Clean air leaves the dust cartridge through a port in a wall, passes a mesh, and enters the mouth of a duct. We need the seal between mesh and duct, 50,000 a year.

Datum: the middle of the duct mouth's width, and its top edge.
- The mouth is 44 mm wide and 24.6 mm high outside. Its edge is a thin wall: 1 to 1.7 mm at the sides, thickest near the top, 1.8 mm at the top and 1.6 mm at the bottom.
- The port behind the mesh reaches from 19 mm on one side of the datum to 17 mm on the other, and from 2 to 12 mm below it.
- The mesh lies flat on the wall, 1.75 mm from the mouth at its bottom edge and 2.2 mm at its top, since both lean a little.

Suction is about 3 kPa. The duct is pushed in parallel to the wall, so its edge slides along the seal before it comes to rest.

The duct meets this seal with an edge only 1 to 1.8 mm wide, and slides into place. A thin edge sinks into soft foam and seals there, even if it stops a little off its place, so the seal is a foam frame.

It is 3 mm thick in a gap of 1.75 to 2.2 mm, squeezed by about 40 % at the bottom and 25 % at the top. The frame measures 50 x 29 mm. It reaches 3 mm past the mouth at the sides and top, and 1.4 mm at the bottom.

The opening is 38 x 18.5 mm. Inside the mouth's walls that leaves 1 to 2 mm of foam at the sides, 2 mm at the bottom, and 0.7 mm at the top, where the port lies close to the edge. The foam covers only the port's top 0.5 mm.

Corners have a 2 mm radius, which a steel-rule die cuts cleanly from sheet. The back is bonded to the mesh, so the sliding duct can't drag it along.

The part in build123d (millimetres):

```python
"""Duct gasket. The middle of the duct mouth's width is at x = 30 and its top edge at y = 29.5; +y points down."""

import functools
import math
from build123d import *

DRAFT = 0.6
FAN_AT = (30, 42)
DUCT_R = 22
DUCT_Z = 52.5
AIR_PORT = (11, 47, 31.5, 41.5)  # x and y of the port in the wall


def poly(*points, r=0):
    """A closed outline; a pair of points in a list is an arc through the first to the second."""
    edges, here = [], points[0]
    for step in (*points[1:], points[0]):
        arc = isinstance(step, list)
        there = step[1] if arc else step
        if math.dist(here, there) > 1e-6:
            edges.append(Edge.make_three_point_arc(here, step[0], there) if arc else Edge.make_line(here, there))
        here = there
    face = Face(Wire(edges))
    return face.fillet_2d(r, face.vertices()) if r else face


def rect(x0, x1, y0, y1, r=0):
    (x0, x1), (y0, y1) = sorted((x0, x1)), sorted((y0, y1))
    return poly((x0, y0), (x1, y0), (x1, y1), (x0, y1), r=r)


def faces_of(outlines):
    return [f for o in outlines for f in faces_of(o)] if isinstance(outlines, (list, tuple)) else list(outlines.faces())


def upward(face):
    return face if face.normal_at().Z > 0 else -face


def prisms(outlines, start, end, draft=DRAFT, on=Plane.XY):
    plane, way, solids = on.offset(start), on.z_dir * math.copysign(1, end - start), []
    for face in faces_of(outlines):
        solid = extrude(plane * upward(face), abs(end - start), dir=way, mode=Mode.PRIVATE).solid()
        if draft:
            sides = [f for f in solid.faces() if abs(f.normal_at().dot(way)) < 0.5]
            solid = solid.draft(sides, Plane(plane.origin, z_dir=way), draft)
        solids.append(solid)
    return solids


def pad(*args, **words):
    add(prisms(*args, **words))


def built(make):
    """Each piece is built once."""
    return functools.cache(make)


MOUTH = (FAN_AT[0] - DUCT_R - 3, FAN_AT[0] + DUCT_R + 3, 26.5, 55.5)


@built
def make_duct_gasket():
    with BuildPart() as piece:
        pad(rect(*MOUTH, 2) - rect(AIR_PORT[0], AIR_PORT[1] + 2, AIR_PORT[2] + 0.5, DUCT_Z - 2, 2), 0, 3, 0)
    return piece.part


result = make_duct_gasket()
```
